Two cable conduits that loop to a moving carriage end at this bracket, which stands on top of a steel beam and is held by two M6 screws 14 mm apart on the beam's centre line, the nearer one 20 mm from the conduits' end plane. The conduit fittings have M20 threads and lock nuts 24 mm across flats; their axes run along the beam, one 37 mm above it and 4 mm behind the centre line, the other 49 mm above and 23 mm in front. A sheet wall stands 25 mm behind the centre line, a snagged conduit may pull with 100 N, and the place is oily; the need is 40 a year.

An angle does this job: a foot on the beam and an upright face for the fittings. I cut it from 4 mm mild steel and fold it once, which needs no tool of its own at 40 a year, then zinc-plate it against rust; the oil does the zinc no harm.

A 100 N pull on the higher conduit bends the upright with about 100 × 49 = 4,900 N mm. Over 62 mm of width that is 4,900 / (62 × 4² / 6) = 30 MPa, so the bracket needs no gusset.

The width reaches past both fittings and stops 2 mm short of the wall behind. The upright is 69 mm high, which leaves about 10 mm of steel above the upper hole. The fittings go through plain 20.4 mm holes and are held by their own nuts. The foot is 42 mm long, and both screws stay clear of the 4 mm inside bend.

The model, in build123d:

```python
"""Fixed bracket.

Z counts up from the beam's top. X points to the wall behind, and the beam's centre line lies at X = 8.
Y runs along the beam from the foot's free end to the conduits' end plane at Y = 42, where the fittings seat.
"""

import math
from functools import cache
from build123d import *

CLEAR = {3: 3.4, 4: 4.5, 5: 5.5, 6: 6.6, 8: 9, 10: 11}
DRILL_POINT = 140


def polar(radius, angle):
    return radius * math.cos(math.radians(angle)), radius * math.sin(math.radians(angle))


BED_Y = 173
BED_T = 18
BEAM_D = 50
BEAM_H = 150
BEAM_FACED = 1
BEAM_Y = BED_Y + BED_T - BEAM_FACED
BEAM_MID, BEAM_TOP = BEAM_Y + BEAM_D / 2, BEAM_H / 2
CONDUITS = {"power": (219, 268, 112), "air": (192, 256, 124)}
FITTING_D = 20
BRACKET_T, BRACKET_R, BRACKET_FOOT = 4, 4, 34
BRACKET_REACH = BRACKET_FOOT + BRACKET_R + BRACKET_T
FIXED_BRACKET_AT, FIXED_BRACKET_W, FIXED_BRACKET_LEG = (200, 207), 62, 61
FIXED_BRACKET_HOLES = [(BEAM_MID - FIXED_BRACKET_AT[1], y) for y in (8, 22)]


def spun(points):
    """A solid of revolution about Z from (radius, z) corners."""
    return Solid.revolve(Face(Wire.make_polygon([(r, 0, z) for r, z in points])), 360, Axis.Z)


def point_of(d):
    return d / 2 / math.tan(math.radians(DRILL_POINT / 2))


class Bore(BasePartObject):
    """A plain hole toward -Z, with or without a lead-in and a drill's point."""

    def __init__(self, d, depth, lead_in=0, point=False):
        mouth = [(d / 2 + lead_in, 0), (d / 2, -lead_in)] if lead_in else [(d / 2, 0)]
        super().__init__(spun([(0, 0), *mouth, (d / 2, -depth), (0, -depth - point * point_of(d))]), mode=Mode.SUBTRACT)


def from_behind(points, z):
    """Places on the face at z from which holes run toward +Z."""
    return Locations(*[Location((x, y, z), (180, 0, 0)) for x, y in points])


def fold_path(folds, t, offset=0):
    """Edges of a folded sheet's section, offset from its underside. It starts at the origin along +X."""
    point, angle, edges = Vector(0, 0), 0, []
    for length, turn, radius in folds:
        along, up = Vector(*polar(1, angle)), Vector(*polar(1, angle + 90))
        edges.append(Edge.make_line(point + up * offset, point + along * length + up * offset))
        point += along * length
        if turn:
            centre = point + up * (radius + t if turn > 0 else -radius)
            arm = point + up * offset - centre
            edges.append(Edge.make_three_point_arc(*(centre + arm.rotate(Axis.Z, turn * f) for f in (0, 0.5, 1))))
            point, angle = centre + (point - centre).rotate(Axis.Z, turn), angle + turn
    return edges


class Folded(BaseSketchObject):
    """Section of a folded sheet."""

    def __init__(self, folds, t):
        under, over = fold_path(folds, t), fold_path(folds, t, t)
        ends = [Edge.make_line(under[0] @ 0, over[0] @ 0), Edge.make_line(under[-1] @ 1, over[-1] @ 1)]
        super().__init__(Face(Wire(under + over + ends)))


FIXED_BRACKET_FOLDS = [(BRACKET_FOOT, 90, BRACKET_R), (FIXED_BRACKET_LEG, 0, 0)]


def conduit_bracket(folds, width, screws, fittings):
    with BuildPart() as bracket:
        with BuildSketch(Plane.YZ):
            Folded(folds, BRACKET_T)
        extrude(amount=width / 2, both=True)
        with from_behind(screws, 0):
            Bore(CLEAR[6], BRACKET_T)
        with Locations(*[Location((x, BRACKET_REACH, z), (-90, 0, 0)) for x, z in fittings]):
            Bore(FITTING_D + 0.4, BRACKET_T)
    return bracket.part


@cache
def make_fixed_bracket():
    return conduit_bracket(FIXED_BRACKET_FOLDS, FIXED_BRACKET_W, FIXED_BRACKET_HOLES,
                           [(y - FIXED_BRACKET_AT[1], low - BEAM_TOP) for y, _, low in CONDUITS.values()])


result = make_fixed_bracket()
```
